- Fixed barrel around a 22,990 rpm grinding shaft; the machine holds the spindle by it.
- Positions run from its front face, in mm.
- Outside: machine clamp, 23 H6, ending at 45 to 64.5. Depth plate, M26 x 0.75, between 65 and 95. Block, bore 28.06, 95 to 107. Shield, bore 28 H6, 107 to 117; four M3 screws on a 35 circle pull the quill against its rear face, in a 42 recess. Beyond 127 the winding leaves a 28 bore.
- Inside: nose cap, M20 x 0.75, to 8.5. Two bearings, 19 outside, 13.5 to 23.5, stopped at the rear. Spring, 21.5 outside, from 118.5. Sliding bearing, 22 outside, 125 to 131. Between them a 13 mm spacer turns.
- Sealing air arrives in the shield's bore at 113 and must reach the cap at 10, through no bearing.
- A hand puts 300 N across at 208. Abrasive mist.
- 300 a year.

300 N at up to 163 mm gives 49 N m, or 47 MPa in the 23 mm barrel with its 14 mm bore. Strength is easy, so I choose 31CrMoV9 for its hard nitrided skin under the clamp. It is turned, nitrided, then ground on barrel, seats and shoulders, with run-out grooves where the wheel must clear.

The air duct is the hard feature: 1.2 mm wide and 114 mm deep, gun-drilled in the solid before turning. At 9.7 mm radius it leaves 1.2 mm of wall outside it in the barrel. It opens 0.4 mm into the front bearing seat, so the air passes behind the outer rings. A groove round the 27.98 mm seat and a 2.5 mm cross hole feed it.

A 41.5 mm flange, 4 mm thick, takes the four screws. Behind it a 26 mm sleeve fits inside the winding and leaves a 2 mm wall round the 22.01 mm rear seat.

The part in OpenSCAD (millimetres):

```openscad
// Quill.

$fn = 96;

SHIELD_L = 18;
M3_CLEAR = 3.4;
SPIGOT_PLAY = 0.02;
SHIELD_WEB = 10;
// from the port into the quill's wall
AIR_D = 2.5;
AIR_Z = 111.5;
AIR_GROOVE = [110, 114.5];
// meters the sealing air, and leads it behind the outer rings to the nose cap
BYPASS_D = 1.2;
BYPASS_R = 9.7;
BYPASS_L = 114;
BLOCK_L = 12;
// h5 for the machine's clamp
BARREL_D = 23;
BARREL_L = 65;
NECK_D = 22.4;
NECK_L = 3.5;
// M26 x 0.75 depth thread
THREAD_D = 26;
THREAD_L = 30;
PITCH = 0.75;
SEAT_D = 28;
FLANGE_D = 41.5;
FLANGE_L = 4;
FLANGE_PCD = 35;
SLEEVE_D = 26;
SLEEVE_R = 1;
QUILL_L = 131.5;
QUILL_BORE = 14;
FLANGE_Z = BARREL_L + THREAD_L + BLOCK_L + SHIELD_WEB;
// width of run-out grooves and of those under bearings, depth of reliefs
RELIEF = 1.5;
SEAT_RELIEF = 0.8;
UNDERCUT = 0.2;
THREAD_DEPTH = 0.6;  // of a run-out groove
EDGE = 0.3;  // chamfers
FRONT_BEARING = [10, 19, 5, 2.4];  // 71800 C, a matched pair back to back, which locates the shaft both ways
REAR_BEARING = [10, 22, 6, 3.2];  // 71900 C, its outer ring slides
REAR_SEAT = REAR_BEARING[1] + 0.01;
// ring nut M20 x 0.75
CAP_D = 20;
CAP_L = 13.5;
CAP_THREAD = 8.5;
CAP_RECESS = 16.5;
SPRING_L = 5;
RING_L = 1.5;
BLOCK_X = -SHIELD_L - BLOCK_L;
QUILL_X = BLOCK_X - THREAD_L - BARREL_L;
FRONT_X = QUILL_X + CAP_L;
SPACER_X = FRONT_X + 2 * FRONT_BEARING[2];
REAR_X = 0;
SPRING_X = REAR_X - RING_L - SPRING_L;

THREAD_END = BARREL_L + THREAD_L + 1;
FRONT_SEAT_END = SPACER_X - QUILL_X;
QUILL_SEAT = SEAT_D - SPIGOT_PLAY;
eps = 0.01;

// Corners of a square groove in a diameter d.
function groove(d, z0, z1, root) = [[d, z0], [root, z0], [root, z1], [d, z1]];

// Profile for a revolve about z, from [diameter, z] corners.
module half_section(points) {
    polygon([for (p = points) [p[0] / 2, p[1]]]);
}

module body() {
    rotate_extrude()
        half_section(concat(
            // outside, from the nose up
            [[CAP_D, 0], [BARREL_D - 2 * EDGE, 0], [BARREL_D, EDGE]],
            groove(BARREL_D, BARREL_L - NECK_L, BARREL_L, NECK_D),
            [[THREAD_D - 2 * PITCH, BARREL_L], [THREAD_D, BARREL_L + PITCH]],
            groove(THREAD_D, THREAD_END, THREAD_END + RELIEF, THREAD_D - 2 * THREAD_DEPTH),
            [[QUILL_SEAT - 2 * EDGE, THREAD_END + RELIEF], [QUILL_SEAT, THREAD_END + RELIEF + EDGE]],
            groove(QUILL_SEAT, AIR_GROOVE[0], AIR_GROOVE[1], SLEEVE_D),
            groove(QUILL_SEAT, FLANGE_Z - RELIEF, FLANGE_Z, SEAT_D - 2 * EDGE),
            [[FLANGE_D, FLANGE_Z], [FLANGE_D, FLANGE_Z + FLANGE_L]],
            // fillet at the foot of the sleeve
            [for (a = [270:-5:180])
                [SLEEVE_D + 2 * SLEEVE_R * (1 + cos(a)), FLANGE_Z + FLANGE_L + SLEEVE_R * (1 + sin(a))]],
            [[SLEEVE_D, QUILL_L]],
            // bore, from the rear down
            [[REAR_SEAT, QUILL_L], [REAR_SEAT, SPRING_X - QUILL_X], [QUILL_BORE, SPRING_X - QUILL_X]],
            [[QUILL_BORE, FRONT_SEAT_END + (CAP_RECESS - QUILL_BORE) / 2], [CAP_RECESS, FRONT_SEAT_END]],
            groove(FRONT_BEARING[1], FRONT_SEAT_END, FRONT_SEAT_END - SEAT_RELIEF, FRONT_BEARING[1] + 2 * UNDERCUT),
            [[FRONT_BEARING[1], CAP_THREAD + 1 + RELIEF]],
            groove(CAP_D, CAP_THREAD + 1 + RELIEF, CAP_THREAD + 1, CAP_D + UNDERCUT)
        ));
}

module quill() {
    difference() {
        body();

        // flange screws
        for (a = [45:90:315])
            rotate([0, 0, a])
                translate([FLANGE_PCD / 2, 0, FLANGE_Z - eps])
                    cylinder(d = M3_CLEAR, h = FLANGE_L + 2 * eps);

        // air port
        translate([-SEAT_D / 2, 0, AIR_Z])
            rotate([0, 90, 0])
                cylinder(d = AIR_D, h = SEAT_D / 2 - BYPASS_R);

        // bypass
        translate([-BYPASS_R, 0, -eps])
            cylinder(d = BYPASS_D, h = BYPASS_L + eps);
    }
}

quill();
```
